- Centre of a compass dial: joins dial, magnet and jewel, and is the part by which the dial is locked.
- Datum: the dial's underside, on its axis, z up.
- Dial: clear plastic, 1 mm thick, 5 mm hole; it must not be stressed.
- Magnet: 0.8 mm thick, 4.3 mm hole, under the dial.
- Jewel: sapphire, 3 mm across, 1.2 mm high, with a cone 0.7 mm deep that opens downward. It rides on a 1 mm point with its tip at z = 2.5, and the dial rocks 11° on it.
- Window above: flat at z = 4.95, with a 45° conical seat of radius 1.16 there and 1.96 at z = 4.15.
- To lock, a leaf with a 3.2 mm eye, 5.6 mm outside, pushes up with 0.35 N. The hub must rise 0.5 mm and centre itself.
- Light and non-magnetic; 100,000 a year.

Weight on the jewel costs accuracy, so the hub is aluminium. I choose 6061-T4, which is soft enough to be staked. Jewel seat, dome and pilot are turned in one chucking, so that they run true to each other.

The dome is a ball of 2.2 mm radius about the point's tip. However the dial rocks, its gap to the conical seat stays the same, and after 0.5 mm of lift it centres in the cone. Its flat top at z = 4.3 then still clears the window by 0.15 mm.

A flange 6 mm across lies on the dial. The pilot below it, 4.95 mm across, is 1.05 mm long, which is 0.05 mm more than the dial is thick. The magnet bears on the pilot's end, so that the staked rim under the magnet doesn't squeeze the plastic. A pilot only as long as the dial is thick would leave no play, and a dial moulded 0.05 mm too thick would be squeezed by that much. The glue between dial and magnet takes up the play. The staked rim is also the face that the leaf lifts.

The bore is a light press for the jewel, and ends at z = 3.0. It is 2.99 mm, which is 0.01 mm tight, as watchmakers press their jewels. That is 0.33% of the jewel's diameter, about 1.6 times the strain at which 6061-T4 yields, so the bore gives a little and grips. A bore of 2.97 mm would be 1% tight, about five times that strain, and the jewel would go in hard and swell the hub. The dial's own weight pushes the jewel onto that floor.

CAD program (CadQuery, mm):

```python
"""Hub."""

import cadquery as cq
from math import sqrt

PLAY = 0.05
BOOT_Z = 5.2
BOOT_FLOOR = 3
CUP_T = 0.6
CUP_H = 10.4
PIVOT_H = 7.4
CUP_Z = BOOT_Z + BOOT_FLOOR
FLOOR_Z, WINDOW_Z = CUP_Z + CUP_T, CUP_Z + CUP_H + PLAY  # the window seats on the rim of the cup that houses the dial, which is trimmed this much high
DIAL_Z = 13.7
DIAL_T = 1
DIAL_HOLE = 5
MAGNET_T = 0.8
HUB_FLANGE = 6
FLANGE_TOP = 1.8
DOME_R = 2.2
HUB_D = 4.2
HUB_BORE = 2.99  # a light press for the jewel
JEWEL_H = 1.2
JEWEL_CONE = 0.7
DIAL_LIFT = 0.5
TIP_Z, HUB_TOP, HUB_PILOT = FLOOR_Z + PIVOT_H - DIAL_Z, WINDOW_Z - DIAL_LIFT - 0.15 - DIAL_Z, DIAL_HOLE - PLAY
JEWEL_Z, CROWN_R = TIP_Z - JEWEL_CONE, sqrt(DOME_R**2 - (HUB_TOP - TIP_Z) ** 2)
PILOT_END = -PLAY  # below the dial, so that a dial moulded thick isn't squeezed


def hub_body(*tail):
    """Its dome is a ball about the pivot's tip. Its pilot centres the dial and bears the magnet, so that staking spares the dial."""
    floor = JEWEL_Z + JEWEL_H
    diagonal = DOME_R * sqrt(0.5)
    return (
        cq.Workplane("XZ")
        .polyline([(DOME_R, TIP_Z), (HUB_FLANGE / 2, FLANGE_TOP), (HUB_FLANGE / 2, DIAL_T), (HUB_PILOT / 2, DIAL_T), (HUB_PILOT / 2, PILOT_END), (HUB_D / 2, PILOT_END),
                   *tail, (HUB_BORE / 2, tail[-1][1]), (HUB_BORE / 2, floor), (0, floor), (0, HUB_TOP), (CROWN_R, HUB_TOP)])
        .threePointArc((diagonal, TIP_Z + diagonal), (DOME_R, TIP_Z))
        .close()
        .revolve(360, (0, 0), (0, 1))
    )


result = hub_body((HUB_D / 2, PILOT_END - MAGNET_T), (2.6, PILOT_END - MAGNET_T), (2.5, PILOT_END - MAGNET_T - 0.4))
```
